- Joins a small stepper to the lead screw that lifts a router, and carries both torque and thrust.
- Below: a 5 mm shaft standing 14 mm out of the motor's face, with a flat 0.5 mm deep from 4 mm up. A 22 mm pilot round it is 2 mm high.
- Above: the end of the 8 mm screw, on the same axis.
- The lead nut's screw heads come down to 25 mm above the motor's face. Room round the axis: 22 mm across.
- Load: 0.13 N m and 120 N of thrust, in both directions.
- The user must be able to part the joint with a hex key.
- Needed: 4,000 a year.

Thrust passes through this joint, so it is rigid: a flexible one would give along its axis. It is turned from aluminium bar, and both bores are finished in one holding, which keeps the screw in line with the motor.

It is 20 mm long and stands 4 mm above the motor's face, clear of the pilot and 1 mm below the lowest nut screw. The bores meet at mid-length, so each shaft has 10 mm of hold and the two ends butt, which takes the downward thrust directly.

An M4 set screw, 5 mm from each end, holds each shaft. At the 5 mm shaft it bears on the flat, 2 mm from the axis, where the torque puts 0.13 / 0.002 = 65 N on it. Upward thrust parts the butted ends, so the set screws alone hold it, by friction: with the 120 N the load there is √(65² + 120²) = 136 N. Tightened to 1.5 N m, an M4 screw presses with about 1.5 / (0.2 × 0.004) = 1,900 N, and at a friction of 0.15 its tip alone holds 280 N. The outside is 16 mm across: over the 8 mm bore that leaves a 4 mm wall, just the length of an M4 x 4 screw, so nothing stands out as it turns.

The model, in build123d:

```python
"""Coupling. Joins the stepper's 5 mm shaft to the 8 mm screw; both bores are reamed, and take an M4 set screw. z = 0 is its lower end, 4 mm above the motor's face."""

from build123d import *

SCREW_D = 8
STEPPER_SHAFT = 5
COUPLING_D = 16
COUPLING_L = 20
COUPLING_SCREW = 5
LOW = (Align.CENTER, Align.CENTER, Align.MIN)
CUT = Mode.SUBTRACT


def turned(profile):
    """A body of revolution about z, from its (radius, z) corners."""
    with BuildPart() as round_body:
        with BuildSketch(Plane.XZ):
            Polygon(*profile, align=None)
        revolve(axis=Axis.Z)
    return round_body.part


r, small, large, mid = COUPLING_D / 2, STEPPER_SHAFT / 2, SCREW_D / 2, COUPLING_L / 2
with BuildPart() as coupling:
    add(turned([(small + 0.4, 0), (r - 0.5, 0), (r, 0.5), (r, COUPLING_L - 0.5), (r - 0.5, COUPLING_L), (large + 0.4, COUPLING_L),
                (large, COUPLING_L - 0.4), (large, mid), (small, mid), (small, 0.4)]))
    with Locations(*[Pos(0, 0, z) * Rot(0, 90, 0) for z in (COUPLING_SCREW, COUPLING_L - COUPLING_SCREW)]):
        Cylinder(2, r, align=LOW, mode=CUT)

result = coupling.part
```
